This is the positive electrode of one of the two flat-wound rolls in a sodium-ion cell. It must give at least 86 Ah on the first charge and carry 150 A at peak.

Heights are from the roll's lower edge; x runs along the roll from its middle, y through its thickness.
- Roll: at most 33 mm thick and 171 mm wide, with 137.5 mm straights between its end arcs.
- Anode: 0.145 mm thick, from 1 to 185 mm high. It starts a turn before this strip, lies outside its last coat, and must overhang the coat by 1 mm at each edge.
- Two separator films, each 0.02 mm thick, from 0 to 186 mm.
- Connector: a flat underside at 194.9 mm, over x -74.5 to -14.5 and y -12.8 to 9.2. This electrode is welded to it while the roll is laid open to the -y side.

One roll of this hand goes in each cell, 1,000,000 a year.

Capacity is coated area times loading. The strip is 15 µm aluminium foil with 85 µm of sodium iron phosphate-pyrophosphate, Na4Fe3(PO4)2P2O7, on each face, wound together with anode and separators and pressed flat. One layer set is then 0.37 mm, and 42 coated turns fit the roll. They give about 13.7 m of strip, 182 mm high: 5 m² of coat. At 170 g/m², 95% active and 110 mAh/g, that is about 88 Ah.

Current leaves by two tongues on each coated turn instead of one tab at the end, so it never runs along metres of thin foil. The 84 tongues, 52 mm wide, add up to 65.5 mm², or 2.3 A/mm² at 150 A. They rise 1.5 mm clear of the separator, are gathered over the roll's middle and reach the connector in a slack loop, which lets the roll be laid open. The weld lap is 12 mm.

The coat stops 15 mm early, and the last turn is bare foil that laps itself.

The part in CadQuery (millimetres):

```python
"""Front cathode."""

import math

import cadquery as cq

SHOULDER = 204.5
FILM = 0.1
PATCH_T = 0.3
WALL = 0.8
LID_T = 2
PLATE_T = 2.2
SEAL_GAP = 1.4
CONNECTOR_T = 1.5
TURNS, FLAT_L, CORE_R = 42, 137.5, 0.3
FOIL, CATHODE_COAT, ANODE_COAT, SEPARATOR_T = 0.015, 0.085, 0.065, 0.02  # 170 and 65 g/m2 a face, 95% active
CATHODE_T, ANODE_T = FOIL + 2 * CATHODE_COAT, FOIL + 2 * ANODE_COAT
ROLL_H, OVERHANG, LEAD = 186, 1, 5  # separator beyond anode, anode beyond cathode: at the edges, at the ends
LAYER_SET = CATHODE_T + ANODE_T + 2 * SEPARATOR_T
CORE_T, SLEEVE_T = 8 * SEPARATOR_T, 3 * SEPARATOR_T
ANODE_R = CORE_R + CORE_T
CATHODE_R = ANODE_R + ANODE_T + SEPARATOR_T
ROLL_T = 2 * (CATHODE_R + TURNS * LAYER_SET + FOIL + SLEEVE_T)
TAB_X, TAB_W, TAB_Y, TAB_LAP, TAB_RISE, TAB_R = 42.5, 52, 26, 12, 1.5, 0.5  # a roll laid open clears the lid
BUNDLE_T = 2 * TURNS * FOIL
SPACER_T = 1
CAN_Z = 2 * FILM
LID_TOP = SHOULDER - PATCH_T - FILM
LID_Z = LID_TOP - LID_T
PLATE_TOP = LID_Z - SEAL_GAP
CONNECTOR_Z = PLATE_TOP - PLATE_T - CONNECTOR_T
SPACER_Z = CAN_Z + WALL
BAG_Z = SPACER_Z + SPACER_T
ROLL_Z = BAG_Z + FILM


def spiral_gap(section, early):
    """Draw the gap between the turns of the strip: straights and half circles. The last coated turn ends early."""
    end, shift = FLAT_L / 2, LAYER_SET / 2

    # Outwards along the strip's inner flank
    section = section.moveTo(end, CATHODE_R)
    for turn in range(TURNS + 1):
        r = CATHODE_R + turn * LAYER_SET
        if turn:
            section = section.threePointArc((end + r - shift, shift), (end, r))
        section = section.lineTo(-end, r).threePointArc((-end - r, 0), (-end, -r)).lineTo(end, -r)

    # The last turn is bare foil and laps itself
    lap_r = CATHODE_R + TURNS * LAYER_SET
    foil_r = lap_r + FOIL - shift
    meet_y = (lap_r**2 - foil_r**2 + shift**2) / (2 * shift)
    meet_x = end + math.sqrt(lap_r**2 - meet_y**2)
    section = (
        section.threePointArc((end + lap_r, 0), (meet_x, meet_y))
        .threePointArc((end + foil_r, shift), (end, shift - foil_r))
        .lineTo(end - early, shift - foil_r)
        .lineTo(end - early, -(CATHODE_R + CATHODE_T + (TURNS - 1) * LAYER_SET))
    )

    # Back inwards along the coat's outer flank
    for turn in reversed(range(TURNS)):
        r = CATHODE_R + CATHODE_T + turn * LAYER_SET
        section = section.lineTo(-end, -r).threePointArc((-end - r, 0), (-end, r)).lineTo(end, r)
        if turn:
            section = section.threePointArc((end + r - shift, shift), (end, LAYER_SET - r))
    return section.close()


def tab_bundle(radius, side):
    """Two foil tongues a turn, gathered over the roll's middle and led in a slack loop to the connector's underside."""
    top, knee, bend = CONNECTOR_Z - ROLL_Z, ROLL_H + TAB_RISE, TAB_R + BUNDLE_T / 2
    roots = [half * (radius + turn * LAYER_SET) for turn in range(TURNS) for half in (-1, 1)]
    lap, edge, spread = top - BUNDLE_T / 2, TAB_Y - ROLL_T / 2, max(roots) + FOIL / 2
    run, neck = lap - 2 * bend, lap - 3 * bend
    half_t, outer_r, diagonal = BUNDLE_T / 2, TAB_R + BUNDLE_T, math.sqrt(0.5)

    tip = knee - TAB_RISE - 3 * OVERHANG
    tongues = []
    for y in sorted(roots, reverse=True):
        tongues += [(y + FOIL / 2, knee), (y + FOIL / 2, tip), (y - FOIL / 2, tip), (y - FOIL / 2, knee)]

    plane = cq.Plane(origin=(-side * TAB_W / 2, 0, 0), xDir=(0, side, 0), normal=(side, 0, 0))
    return (
        cq.Workplane(plane)
        .moveTo(-half_t, neck)
        .threePointArc((bend - outer_r * diagonal, neck + outer_r * diagonal), (bend, run + half_t))
        .lineTo(edge, run + half_t)
        .threePointArc((edge + TAB_R, lap - bend), (edge, lap - half_t))
        .lineTo(edge - TAB_LAP, lap - half_t)
        .lineTo(edge - TAB_LAP, top)
        .lineTo(edge, top)
        .threePointArc((edge + outer_r, lap - bend), (edge, run - half_t))
        .lineTo(bend, run - half_t)
        .threePointArc((bend - TAB_R * diagonal, neck + TAB_R * diagonal), (half_t, neck))
        # The fan of tongues is drawn solid
        .polyline([(spread, knee + FILM), *tongues[1:-1], (-spread, knee + FILM)], includeCurrent=True)
        .close()
        .extrude(TAB_W)
    )


side = -1

# Sodium polyanion coats on aluminium foil, with a ceramic band on the tongues' roots, as one material
slot_t = ROLL_T - 2 * SLEEVE_T
section = cq.Workplane("XY", origin=(0, 0, 2 * OVERHANG)).slot2D(FLAT_L + slot_t, slot_t)
cathode = spiral_gap(section, early=3 * LEAD).extrude(ROLL_H - 4 * OVERHANG)
cathode = cathode.union(tab_bundle(CATHODE_R + CATHODE_T / 2, side).translate((-TAB_X, 0, 0)))

result = cathode
```
